Please design the arm that carries one driven wheel of an indoor robot and lets it move 15 mm up and down. We need 300 a year.

Datum is the pivot axis, y to the rear, z up. The pivot pin runs in two flanged bushes, 12 mm outside with flanges 1 thick, between fork lugs 24.4 apart. The wheel's fixed axle is 16 across, with level flats 12 apart; its centre lies at y 125, z 28. A cap with two 6.6 holes, 15 ahead of and behind the axle, closes over it from above. A coil spring, 21 outside, stands on the arm at y 167, z 12, round the head of an M8 screw that meets the bump stop. The fork's flat underside, at z 17, reaches 27 ahead of the pivot and must stop the droop at about 7 degrees.

Worst case, on the bump stop: 320 N upward at the wheel, 36 mm to one side of the arm, and 25.5 N m about the axle. Indoors, dry.

The arm has to hold an axle against torque and keep the pivot's bore true to the axle's seat, so I mill it from 6061-T6. It is 22 wide, which with both flanges leaves 0.4 of play in the fork.

The axle drops into a slot 16.1 wide, open at the top. The lugs end 0.5 below the upper flat, so the cap clamps the axle and not the arm. Two M6 threads, 14 deep, take its screws.

Ahead of the axle block the beam is 22 x 15. On the bump stop the pivot takes about 233 N, which makes 24 N m at the block, 103 from the pivot. Over 825 mm³ that is 29 MPa, far below yield. The wheel's offset adds about 10 MPa of shear. Radii of 7 ease the block's corners.

A heel reaches 26 ahead of the pivot and 14 above it. At 6.8 degrees of droop it has risen to the fork's underside, so no separate stop is needed.

The model, in build123d:

```python
"""Swing arm. Its heel, ahead of the pivot, meets the fork's base as the droop stop."""

from build123d import *

PITCH = {2.5: 0.45, 3: 0.5, 4: 0.7, 5: 0.8, 6: 1, 8: 1.25}
SIDES = (1, -1)
WHEEL_D = 140
AXLE_D = 16
AXLE_FLATS = 12
ARM_W = 22
ARM_R = 12
ARM_TAIL = 55
HEEL = (26, 14)
PIVOT_Y = -125
PIVOT_Z = 42
BUSH_D = 12
CAP_SCREWS, CAP_L = 30, 44
SPRING_Y = 42


def on(at, way, x_way=None):
    """A place whose z axis points along way."""
    return Plane(origin=at, x_dir=x_way, z_dir=way).location


def core_of(d):
    return round(d - PITCH[d], 1)


def tapped(d, depth):
    """A blind thread with its deeper core hole."""
    Hole(d / 2, depth)
    Hole(core_of(d) / 2, depth + 3 * PITCH[d])


def bearing_seat(d, depth):
    """A bore with a lead-in."""
    CounterSinkHole(d / 2, d / 2 + 0.5, depth, counter_sink_angle=90)


AXLE_Y, AXLE_Z, AXLE_SEAT = -PIVOT_Y, WHEEL_D / 2 - PIVOT_Z, AXLE_D + 0.1
LUG_Z = AXLE_Z + AXLE_FLATS / 2 - 0.5  # the cap bears on the axle's upper flat, clear of the lugs

tail, ahead, behind = ARM_TAIL - PIVOT_Y, AXLE_Y - CAP_L / 2, AXLE_Y + CAP_L / 2
with BuildPart() as arm:
    with BuildSketch(Plane.YZ) as side:
        Polygon((-HEEL[0], HEEL[1]), (-HEEL[0], 3), (-8, -ARM_R), (10, -ARM_R), (ahead, -3), (tail, -3), (tail, ARM_R), (behind, ARM_R), (behind, LUG_Z), (ahead, LUG_Z), (ahead, ARM_R), (0, ARM_R), align=None)
        fillet([v for v in side.vertices() if abs(v.X - AXLE_Y) < CAP_L and abs(v.Y - ARM_R) < 1], 7)
        with Locations((AXLE_Y, AXLE_Z)):
            Rectangle(AXLE_SEAT, AXLE_FLATS, mode=Mode.SUBTRACT)  # seat of the hub's axle
    extrude(amount=ARM_W / 2, both=True)
    with Locations(*[on((s * ARM_W / 2, 0, 0), (s, 0, 0)) for s in SIDES]):
        bearing_seat(BUSH_D, ARM_W)
    with Locations(*[(0, AXLE_Y + s * CAP_SCREWS / 2, LUG_Z) for s in SIDES]):
        tapped(6, 14)
    with Locations((0, SPRING_Y - PIVOT_Y, ARM_R)):
        Hole(4)

result = arm.part
```
